- Joins the channel that grips a stencil frame to its hinge shaft. Two per machine, 1,200 a year.
- Datum: the shaft's axis, with the frame level.
- Shaft: 9.96 mm across, with a flat 1 mm deep and 12 mm long on the side away from the channel. An M8 set screw bears on it.
- The channel's flat back stands 42.5 mm ahead, from 8 mm above the axis to 58 below.
- Two M5 screws come through it, 18 and 40 mm below the axis.
- A 6 x 20 mm dowel, 1 mm below the axis, sits half in the channel.
- Torque into the shaft: up to 4 N m, without slip.
- Along the shaft, the neighbours leave 85 mm free.
- Total machine mass is tight.

The load path is short: down the back of the channel, then across to the shaft. The arm follows it as an L. Its upright leg is 19.5 thick for the M5 threads and its level leg 18 high round the 10 mm bore. Filling in the corner would add 37 × 38 × 25 mm of steel, or 0.28 kg an arm, for nothing.

The set screw enters from the rear and presses on the flat. Tightened to 5 N m it pushes with about 3.1 kN. Acting up to 2.7 mm off centre, that holds 8 N m, twice what is asked.

The 25 mm width covers the 12 mm flat with room at both sides and gives the channel a broad seat. The dowel's hole is 11 deep for 10 mm of pin. It fixes the channel's place, so the screws only have to clamp.

Milled from S235, with bore and dowel hole reamed, then zinc plated.

CAD program (CadQuery, mm):

```python
"""Arm."""

import cadquery as cq

M5 = 5
M8 = 8
SHAFT_D = 10
ARM_T = 25
ARM_BACK = -14
ARM_KNEE = (23, -10)
ARM_HEEL = -48
CHANNEL_BACK = 42.5
CHANNEL_TOP = 8
WEB_SCREW_ZS = (-18, -40)
DOWEL_D = 6
DOWEL_Z = -1
DOWEL_HOLE_L = 11

knee_x, knee_z = ARM_KNEE
arm = (
    cq.Workplane("XZ")
    .polyline([(ARM_BACK, CHANNEL_TOP), (ARM_BACK, knee_z), ARM_KNEE, (knee_x, ARM_HEEL),
               (CHANNEL_BACK, ARM_HEEL), (CHANNEL_BACK, CHANNEL_TOP)])
    .close()
    .moveTo(0, 0)
    .circle(SHAFT_D / 2)
    .extrude(ARM_T / 2, both=True)
)
arm = (
    arm.copyWorkplane(cq.Workplane("ZY", origin=(ARM_BACK, 0, 0)))
    .pushPoints([(0, 0)])
    .hole(M8, -ARM_BACK)
)
channel_back = cq.Workplane("YZ", origin=(CHANNEL_BACK, 0, 0))
arm = (
    arm.copyWorkplane(channel_back)
    .pushPoints([(0, z) for z in WEB_SCREW_ZS])
    .hole(M5)
)
arm = (
    arm.copyWorkplane(channel_back)
    .pushPoints([(0, DOWEL_Z)])
    .hole(DOWEL_D, DOWEL_HOLE_L)
)

result = arm
```
